Under the tank of a spraying drone, pump and flow meter hang from two cross bars, and the tank's floor needs something to rest on. x is across, y rearward, z up from the ground, in mm.

- Bars: 19.05 tubes along x, at y = ±62, z = 120.
- The tank's flat floor is at z = 133. It brings 160 N in a hover and 1,200 N in a hard landing, to be shared by four places over the bars.
- The pump, 350 g, has its top at z = 106, with M4 threads at x = -18 and 28, y = 42 and 84.
- The flow meter, 35 g, has its top at the same height, with M4 threads at x = 23 and 37, y = -42.
- A tap comes down from the tank at x = 0, y = -5; leave 60 × 50 free round it.
- Chemicals drip here. Quantity: 100 a year.

Two jobs meet here, and I keep their loads apart. The tank's weight should go straight into the bars, and only the pump and meter should hang on the plate.

So there are four blocks on the bars, at x = ±48. Each is 16 mm long and bored 19.35 mm, with glue to hold it. Their tops are at z = 133, level with the tank's floor. The edges there are rounded to 6 mm, which leaves a flat of 16 × 12 mm. A quarter of the landing load, 300 N, presses on it with 1.6 MPa.

A 4 mm plate joins the blocks below. Its underside is at z = 106, so pump and meter screw up against it through 4.5 mm holes. It is 114 mm wide and 167 long. A window of 80 × 60 mm lets the tap through, with room for a hand's fingers.

PA12 printed in powder makes blocks and plate in one piece, and at 100 a year there is no mould to pay for.

The model, in FreeCAD:

```python
"""Pump carrier. Four rings on the cross bars, on which the tank's floor rests, and a deck for pump and flow meter under them."""

import FreeCAD as App
import Part
from FreeCAD import Vector

SLIP = 0.3  # printed sockets over tubes
CLEAR = {3: 3.4, 4: 4.5, 5: 5.5}  # clearance holes
TUBE_D = 19.05
LEG_Y = 62
FITTING_D, FITTING_FLATS = 26, 24
BAR_Z = 120
TANK_FLOOR = BAR_Z + FITTING_D / 2
SUMP_Y = -5
CARRIER_X, CARRIER_RING, CARRIER_T, CARRIER_Z = 48, 16, 4, BAR_Z - 14
PUMP_Y = 72
PUMP_BOLTS = [(x, y) for x in (-18, 28) for y in (-30, 12)]
OUTLET_X = 30
METER_Y = -42
METER_BOLTS = 14


def grid(size):
    return [(x * size[0] / 2, y * size[1] / 2) for x in (1, -1) for y in (1, -1)]


def rounded_plate(width, length, radius, y):
    plate = Part.makeBox(width, length, CARRIER_T, Vector(-width / 2, y - length / 2, CARRIER_Z))
    return plate.makeFillet(radius, [e for e in plate.Edges if e.BoundBox.ZLength > CARRIER_T / 2])


front, rear = -LEG_Y - 13, PUMP_Y + 20
deck = rounded_plate(2 * CARRIER_X + CARRIER_RING + 2, rear - front, 6, (front + rear) / 2)
deck = deck.cut(rounded_plate(2 * CARRIER_X - CARRIER_RING, 60, 12, SUMP_Y + 2))

rings = []
for x, y in grid((2 * CARRIER_X, 2 * LEG_Y)):
    corner = Vector(x - CARRIER_RING / 2, y - FITTING_FLATS / 2, BAR_Z - FITTING_D / 2)
    ring = Part.makeBox(CARRIER_RING, FITTING_FLATS, FITTING_D, corner)
    top = [e for e in ring.Edges if e.CenterOfMass.z > TANK_FLOOR - 0.1 and e.BoundBox.XLength > CARRIER_RING / 2]
    rings.append(ring.makeFillet(6, top))
piece = deck.multiFuse(rings).removeSplitter()

holes = []
for y in (-LEG_Y, LEG_Y):
    holes.append(Part.makeCylinder((TUBE_D + SLIP) / 2, 4 * CARRIER_X, Vector(-2 * CARRIER_X, y, BAR_Z), Vector(1, 0, 0)))
bolts = [(x, PUMP_Y + y) for x, y in PUMP_BOLTS] + [(OUTLET_X + x, METER_Y) for x in (-METER_BOLTS / 2, METER_BOLTS / 2)]
for x, y in bolts:
    holes.append(Part.makeCylinder(CLEAR[4] / 2, CARRIER_T + 2, Vector(x, y, CARRIER_Z - 1)))

result = piece.cut(holes)
Part.show(result)
```
